We need the pivot on which a palletizing robot's wrist hangs from its forearm. It is held at one end only, in the wrist housing.

Measure from the housing's outer face. The housing has a 60 H7 bore from 0 to 40. Its face carries six M10 threads on radius 55, the first at 7°, and six M5 on radius 58, the first at 45°, both counted anticlockwise as one looks at the face from outside. The forearm's eye begins at 42. A shaft seal for 60 runs at 43 to 51. Two taper roller bearings of 50 bore, with a spacer, fill 52 to 116; their corners are rounded 1.5. A washer with four M6 screws on radius 18 closes the stack at 116 and must clamp the rings solid.

Load: up to 7 kN across the pin and 1,000 N m of bending, which reverses with every swing. Indoors, 0 to 45 °C. We build 300 a year.

Held at one end and bent both ways, this pin is governed by fatigue at its two steps. Beside the first bearing the moment is at most 1,000 + 7 × 32 = 1,224 N m, and a 50 journal sees 1,224,000 / 12,272 = 100 MPa before the notch is counted. I choose 42CrMo4, turned, with ground seats. This step gets a ground root of R1.4, the largest that safely clears the bearing's 1.5 corner.

The shank is 59.96, a slip fit in the housing, and also carries the seal. It ends at 52 as the bearings' shoulder. The journal is 50.012, lightly tight in the rings. It stops at 115.5, half a millimetre short of the stack, so the washer clamps the rings and not the pin. Four M6 threads, 14 deep, take its screws.

A flange of 132 x 12 in one piece with the pin carries the moment into the housing's face. Its screw heads are sunk, 6 deep for M10 and 4 for M5.

The corner between shank and flange carries the larger moment: 1,000 + 7 × 84 = 1,588 N m, or 75 MPa in the shank. A sharp corner would raise that about fourfold, to 300 MPa, while R1.4 only about doubles the journal's 100. So this corner gets a ground root of R2.5, which brings its peak down to about 170 MPa, below the journal's. I ask the housing's designer to widen the chamfer at the mouth of the bore from 1 to 3. With 1, the root would foul the bore's edge and hold the flange off the housing's face.

CAD program (FreeCAD, mm):

```python
"""Wrist pin."""

import math
import FreeCAD as App
import Part
from FreeCAD import Vector


def polar(radius, degrees, centre=(0, 0)):
    return (centre[0] + radius * math.cos(math.radians(degrees)), centre[1] + radius * math.sin(math.radians(degrees)))


def circle_of(radius, count, first=0, centre=(0, 0)):
    return [polar(radius, first + 360 * k / count, centre) for k in range(count)]


SLIP = 0.04  # off the diameter of a pilot or pin
LEAD = 1  # lead-in chamfer
PITCH = {6: 1}
CLEARANCE = {5: 5.5, 10: 11}
BEARING_BORE, BEARING_CORNER = 50, 1.5  # 30210
SHANK, EYE = 60, 90
END_HOLES = circle_of(18, 4)
BEARING_IN, BEARING_END = 10, 16  # from the eye's two faces to the inner rings
BOSS, EYE_GAP = 40, 2  # a pin's boss; air between boss and eye
END_SCREW = 6
WRIST_FLANGE_D, WRIST_FLANGE = 132, 12
WRIST_PIN_HOLES, WRIST_PIN_SMALL_HOLES = circle_of(55, 6, 7), circle_of(58, 6, 45)


def turned(*profile):
    """Revolves corners (r, z) about the z axis."""
    points = [Vector(r, 0, z) for r, z in profile]
    face = Part.Face(Part.makePolygon(points + points[:1]))
    return face.revolve(Vector(0, 0, 0), Vector(0, 0, 1), 360)


def tap_depths(m, depth):
    """Tap drill, and how deep it goes."""
    pitch = PITCH[m]
    return round(m - pitch + 0.01, 1), depth + 3 * pitch


def root_fillet(shape, r, z, radius):
    """Rounds the circular edge of radius r at height z."""
    edges = [e for e in shape.Edges if isinstance(e.Curve, Part.Circle)
             and abs(e.Curve.Radius - r) < 1e-3 and abs(e.Curve.Center.z - z) < 1e-3]
    return shape.makeFillet(radius, edges)


COUNTERBORE = {5: 10, 10: 18}


def through(at, points, m, depth, sunk):
    """Clearance holes from the low end, with counterbores."""
    tools = []
    for x, y in points:
        hole = Part.makeCylinder(CLEARANCE[m] / 2, depth + 0.5, Vector(x, y, at))
        tools.append(hole.fuse(Part.makeCylinder(COUNTERBORE[m] / 2, sunk, Vector(x, y, at))))
    return tools


JOURNAL_FIT = 0.012  # k5: long screws through the end washer draw the pin in; the washer backs both inner rings through their spacer, so the rollers bear none of it
PIN_SHORT = 0.5  # a pin ends this short, so its washer clamps inner ring, inner spacer and inner ring against the shoulder


def end_threads(at, points, m, depth):
    core, drilled = tap_depths(m, depth)
    tool = turned(
        (0, -drilled - 0.3 * core),
        (core / 2, -drilled),
        (core / 2, -depth),
        (m / 2, -depth),
        (m / 2, 0),
        (0, 0),
    )
    return [tool.translated(Vector(x, y, at)) for x, y in points]


WRIST_PIN_SUNK = {10: 6, 5: 4}
WRIST_PIN_ROOT = BEARING_CORNER - 0.1  # radius at the journal's shoulder, ground with it
WRIST_FLANGE_ROOT = 2.5  # radius between shank and flange, ground with the shank; a chamfer of 3 on the housing's bore clears it
WRIST_PIN_SCREWS = {m: [(u, -v) for u, v in points] for m, points in ((10, WRIST_PIN_HOLES), (5, WRIST_PIN_SMALL_HOLES))}

seal_face = BOSS + EYE_GAP
shoulder = seal_face + BEARING_IN
end = seal_face + EYE - BEARING_END - PIN_SHORT
flange_r = WRIST_FLANGE_D / 2
shank_r = (SHANK - SLIP) / 2
journal_r = (BEARING_BORE + JOURNAL_FIT) / 2

pin = turned(
    (0, -WRIST_FLANGE),
    (flange_r - LEAD, -WRIST_FLANGE),
    (flange_r, -WRIST_FLANGE + LEAD),
    (flange_r, -LEAD),
    (flange_r - LEAD, 0),
    (shank_r, 0),
    (shank_r, shoulder - LEAD),
    (shank_r - LEAD, shoulder),
    (journal_r, shoulder),
    (journal_r, end - LEAD),
    (journal_r - LEAD, end),
    (0, end),
)
pin = root_fillet(pin, journal_r, shoulder, WRIST_PIN_ROOT)
pin = root_fillet(pin, shank_r, 0, WRIST_FLANGE_ROOT)

tools = []
for m, points in WRIST_PIN_SCREWS.items():
    tools += through(-WRIST_FLANGE, points, m, WRIST_FLANGE, WRIST_PIN_SUNK[m])
tools += end_threads(end, END_HOLES, END_SCREW, 14)

result = pin.cut(tools).removeSplitter()
Part.show(result)
```
